- Spacer between a patient table's turntable bearing and the pedestal plate that turns on it.
- Datum: upper face of the bearing's inner ring.
- Inner ring: bore 160 mm, outer edge 235 mm, twelve M10 threads on a 184 mm circle. The outer ring stands still, level with it, from 235.5 to 295 mm.
- The pedestal plate is flat and wider than the bearing, with a 130 mm bore. A lock under it needs its lower face 6 mm above the datum. M10 screws go down through the plate into the ring.
- Worst overturning moment: about 5 kNm, from any side.
- Dry, indoors, hidden.
- 150 a year.

The plate would rub on the standing outer ring if it lay directly on the bearing. A 6 mm flange lifts it clear. The flange is 208 mm across, so it touches only the inner ring.

Below it a spigot of 159.9 mm, 4 mm long, centres the hub in the bearing's bore. A 0.5 mm chamfer leads it in. The 130 mm bore matches the plate, and twelve 11 mm holes pass the screws.

The moment pulls the worst screw with 4 x 5,000 / (12 x 0.184) = 9 kN. The screws must be tightened well above that, so the ring has to stand firm pressure without settling. At 27 kN a screw, 324 kN on about 12,700 mm² is 25 MPa, which is easy for C45.

Both seats and the spigot are round, so I turn it from a ring, then drill and blacken it.

The model, in build123d:

```python
"""Swivel hub."""

import math
from collections import namedtuple
from build123d import *

UP, DOWN, HEAD, FOOT, FAR, NEAR = (Vector(v) for v in ((0, 0, 1), (0, 0, -1), (1, 0, 0), (-1, 0, 0), (0, 1, 0), (0, -1, 0)))


def polar(radius, angle, centre=(0, 0)):
    return centre[0] + radius * math.cos(math.radians(angle)), centre[1] + radius * math.sin(math.radians(angle))


def circle_of(d, count, start=0, centre=(0, 0)):
    return [polar(d / 2, start + k * 360 / count, centre) for k in range(count)]


CLEAR = {3: 3.4, 4: 4.5, 5: 5.5, 6: 6.6, 8: 9, 10: 11, 12: 13.5, 16: 17.5, 20: 22}  # ISO 273, medium
HUB_PLAY = 0.1
LEAD_IN = 0.5
Ring = namedtuple("Ring", "bore outer width rollers holes inner_circle thread outer_circle sink")
SMALL_RING = Ring(160, 295, 35, 227.5, 12, 184, 10, 270, 11)
GEAR_HUB = 208
GEAR_BORE = 130
HUB_THICK = 6


def plane(axis, level):
    """The sketch plane across an axis: its coordinates are (y, z), (x, z) or (x, y)."""
    return {"x": Plane.YZ.offset(level), "y": Plane.XZ.offset(-level), "z": Plane.XY.offset(level)}[axis]


def on(axis, level, spots):
    return [plane(axis, level).from_local_coords(Vector(*spot)) for spot in spots]


def at(point, way=UP, x_dir=None):
    """A place whose z points along way."""
    way = Vector(way).normalized()
    return Plane(Vector(point), x_dir or (HEAD - way * way.X if abs(way.X) < 0.9 else FAR - way * way.Y), way).location


def path(corners, closed=True):
    """Edges through corners (u, v) or (u, v, radius)."""
    points, edges, last = [Vector(*c[:2]) for c in corners], [], None
    for k, (corner, p) in enumerate(zip(corners, points)):
        start = end = p
        if len(corner) > 2 and corner[2]:
            a, b = (points[k - 1] - p).normalized(), (points[(k + 1) % len(points)] - p).normalized()
            half = math.radians(a.get_angle(b)) / 2
            start, end = p + a * (corner[2] / math.tan(half)), p + b * (corner[2] / math.tan(half))
        if last is None:
            first = start
        elif (start - last).length > 1e-6:
            edges.append(Edge.make_line(last, start))
        if start is not end:
            edges.append(Edge.make_three_point_arc(start, p + (a + b).normalized() * (corner[2] / math.sin(half) - corner[2]), end))
        last = end
    return edges + [Edge.make_line(last, first)] * (closed and (first - last).length > 1e-6)


def face_of(edges):
    face = Face(Wire(edges))
    return face if face.normal_at().Z > 0 else -face


def poly(corners):
    return face_of(path(corners))


def turned(profile, mode=Mode.ADD):
    """Revolves a profile of (radius, height) about z."""
    revolve(Plane.XZ * poly(profile), Axis.Z, mode=mode)


def boss(points, way, d, length, mode=Mode.ADD):
    with Locations(*[at(p, way) for p in points]):
        Cylinder(d / 2, length, align=(Align.CENTER, Align.CENTER, Align.MIN), mode=mode)


def drill(points, way, d, depth, above=0):
    """Holes from points along way; above clears a slanted or rough face over them."""
    boss([Vector(p) - way * above for p in points], way, d, depth + above, Mode.SUBTRACT)


def inner_holes(ring):
    return circle_of(ring.inner_circle, ring.holes, 180 / ring.holes)


def hub_profile(length):
    """A hub that is piloted in the small ring bearing and seats on it at z = 0."""
    bore, spigot = GEAR_BORE / 2, (SMALL_RING.bore - HUB_PLAY) / 2
    return [(bore, -4), (spigot - LEAD_IN, -4), (spigot, LEAD_IN - 4), (spigot, 0), (GEAR_HUB / 2, 0), (GEAR_HUB / 2, length), (bore, length)]


with BuildPart() as hub:
    turned(hub_profile(HUB_THICK))
    drill(on("z", 0, inner_holes(SMALL_RING)), UP, CLEAR[10], HUB_THICK)

result = hub.part
```
